- Closes the top of a boiler drain valve, carries the stem's screw and holds the stem packing.
- Datum: the body's sealing face, up positive. The body has a 70 mm bore and a land from 71 to 73 mm diameter.
- Union nut: drops over from above; 59 mm hole; its lip presses down at +7 mm and is 8 mm deep. Its 3 3/8-12 UN thread, 83.4 mm inside, must pass over the flange.
- Stem: 1-6 stub Acme, 25.4 mm major, threaded from −58 to +14 mm when shut. It rises 42.7 mm. The plain shank above is 22.2 mm.
- Lock nut on the stem: top at −67 mm when shut; it must stop against this part after rising 42.3 mm.
- Packing: four rings, 22.2 × 34.9 mm, 5 mm high each when squeezed, under a 34.7 mm gland.
- Packing nut: 1 7/8-8 UN female, foot at +91 mm when new, moving down 8 mm with wear.
- Loads: 9.7 kN upward from the stem; 27.6 bar, 41 bar at test; 208 °C.
- 3,000 a year.

A long hollow part with a flange suits a cored sand casting. I choose phosphor bronze, turned from both ends, with spigot and stem thread in one chucking so that the disc meets its seat squarely.

- **Foot:** a 36 mm nose ends at −24.7 mm, which is where the lock nut stops after 42.3 mm.
- **Stem thread:** 37.7 mm long. With the valve shut, about 8.4 turns carry 9.7 kN at 12 MPa.
- **Pocket:** 35 mm diameter above the thread, so the rising stem thread has room. The 22.5 mm guide bore above it is too small for the 25.4 mm thread, so the stem can't be blown out.
- **Packing box:** 34.9 mm bore, 27 mm deep, which takes 20 mm of squeezed packing and the gland's nose.
- **Flange:** 82 mm across and 7 mm thick, with a 69.85 mm spigot to centre it.
- **Outside:** 47 mm, leaving a 6 mm wall around most of the pocket and about 4.4 mm under the packing nut's thread.

The part in FreeCAD (millimetres):

```python
"""Bonnet. Heights (_Z) run up from where the stem crosses the pipe's axis; the brief's datum, the body's sealing face, is at NECK_TOP_Z, 124 mm."""

import math
import FreeCAD as App
import Part
from FreeCAD import Vector

INCH = 25.4
EDGE = 0.5
CAP_D = 1.875 * INCH
CAP_PITCH = INCH / 8
CAP_MALE = (CAP_D, 43.7, 0.6, 60, CAP_PITCH)
ACME_BORE = 22.9
ACME_PITCH = INCH / 6
ACME_FEMALE = (ACME_BORE, 25.9, 1.75, 29, ACME_PITCH)
CHAMBER_BORE = 70
NECK_TOP_Z = 124
BONNET_D, COLLAR_D, COLLAR_BLEND, CAP_THREAD_Z = 47, 58, 5, 187
FLANGE_D, FLANGE_TOP_Z, SPIGOT, SPIGOT_PLAY = 82, 131, 4, 0.15
NOSE_D, NOSE_FLARE, ACME_END_Z, POCKET_D, POCKET_CONE, GUIDE_Z, GUIDE_D = 36, 4, 137, 35, 6, 197, 22.5
BOX_D, BOX_Z, BONNET_TOP_Z = 34.9, 206, 233
UNION_Z = 106
UNION_HIGH = 33
COLLAR_Z = UNION_Z + UNION_HIGH
CAP_CHAMFER = 2.5
HOLDER_TOP_Z = 49
LOCK_HEAD = 8
ACME_FROM_Z = 66
ACME_LEAD_IN = 2
TURNS = 10
NOSE_Z = HOLDER_TOP_Z + LOCK_HEAD + TURNS * ACME_PITCH
ACME_NUT_Z = ACME_FROM_Z + ACME_PITCH / 2
CAP_GROOVE_Z = CAP_THREAD_Z + CAP_PITCH / 2


def section(*points):
    """Half of a round piece's section, through (diameter, height) corners and back along the axis."""
    corners = [(0, points[0][1]), *[(d / 2, z) for d, z in points], (0, points[-1][1])]
    return Part.Face(Part.makePolygon([Vector(x, 0, z) for x, z in corners + corners[:1]]))


def cut_helix(body, groove, z, low, high):
    """Cuts the whole turns of a groove that reach between two heights; one of them starts on +x at z."""
    mouth_d, root_d, tip, angle, pitch = groove
    deep = (mouth_d - root_d) / 2 + math.copysign(0.05, mouth_d - root_d)
    half = tip / 2 + abs(deep) * math.tan(math.radians(angle / 2))
    root = root_d / 2
    profile = Part.makePolygon([
        Vector(root, 0, -tip / 2),
        Vector(root + deep, 0, -half),
        Vector(root + deep, 0, half),
        Vector(root, 0, tip / 2),
        Vector(root, 0, -tip / 2),
    ])
    turn = Part.Wire(Part.makeHelix(pitch, pitch, root)).makePipeShell([profile], True, True)
    for k in range(math.floor((low - z) / pitch), math.ceil((high - z) / pitch)):
        body = body.cut(turn.translated(Vector(0, 0, z + k * pitch)))
    return body


SPIGOT_D, SPIGOT_Z = CHAMBER_BORE - SPIGOT_PLAY, NECK_TOP_Z - SPIGOT
BONNET_FOOT = [(NOSE_D - 2 * EDGE, NOSE_Z), (NOSE_D, NOSE_Z + EDGE), (NOSE_D, SPIGOT_Z - NOSE_FLARE), (NOSE_D + 2 * NOSE_FLARE, SPIGOT_Z), (SPIGOT_D - 2 * EDGE, SPIGOT_Z),
               (SPIGOT_D, SPIGOT_Z + EDGE), (SPIGOT_D, NECK_TOP_Z), (FLANGE_D, NECK_TOP_Z), (FLANGE_D, FLANGE_TOP_Z)]
BONNET_HEAD = [(CAP_D - 2 * CAP_CHAMFER, BONNET_TOP_Z), (CAP_D, BONNET_TOP_Z - CAP_CHAMFER), (CAP_D, CAP_THREAD_Z)]
BOX = [(BOX_D + 2 * EDGE, BONNET_TOP_Z), (BOX_D, BONNET_TOP_Z - EDGE), (BOX_D, BOX_Z), (GUIDE_D, BOX_Z), (GUIDE_D, GUIDE_Z)]
POCKET = [(POCKET_D, GUIDE_Z - POCKET_CONE), (POCKET_D, ACME_END_Z + POCKET_CONE)]
NOSE_BORE = [(ACME_BORE + 2 * ACME_LEAD_IN, NOSE_Z), (ACME_BORE, NOSE_Z + ACME_LEAD_IN), (ACME_BORE, ACME_END_Z)]

bonnet = section(
    *BONNET_FOOT, (COLLAR_D, FLANGE_TOP_Z), (COLLAR_D, COLLAR_Z), (BONNET_D, COLLAR_Z), (BONNET_D, CAP_THREAD_Z), *BONNET_HEAD[::-1]
).revolve(Vector(0, 0, 0), Vector(0, 0, 1), 360)
collar_edges = [
    e for e in bonnet.Edges
    if isinstance(e.Curve, Part.Circle)
    and abs(e.Curve.Center.z - COLLAR_Z) < 0.1
    and abs(e.Curve.Radius - BONNET_D / 2) < 0.1
]
bonnet = bonnet.makeFillet(COLLAR_BLEND, collar_edges)
bonnet = bonnet.cut(section(*BOX, *POCKET, *NOSE_BORE[::-1]).revolve(Vector(0, 0, 0), Vector(0, 0, 1), 360))
bonnet = cut_helix(bonnet, ACME_FEMALE, ACME_NUT_Z, NOSE_Z - ACME_PITCH, ACME_END_Z + ACME_PITCH)
bonnet = cut_helix(bonnet, CAP_MALE, CAP_GROOVE_Z, CAP_GROOVE_Z, BONNET_TOP_Z)

result = bonnet
Part.show(result)
```
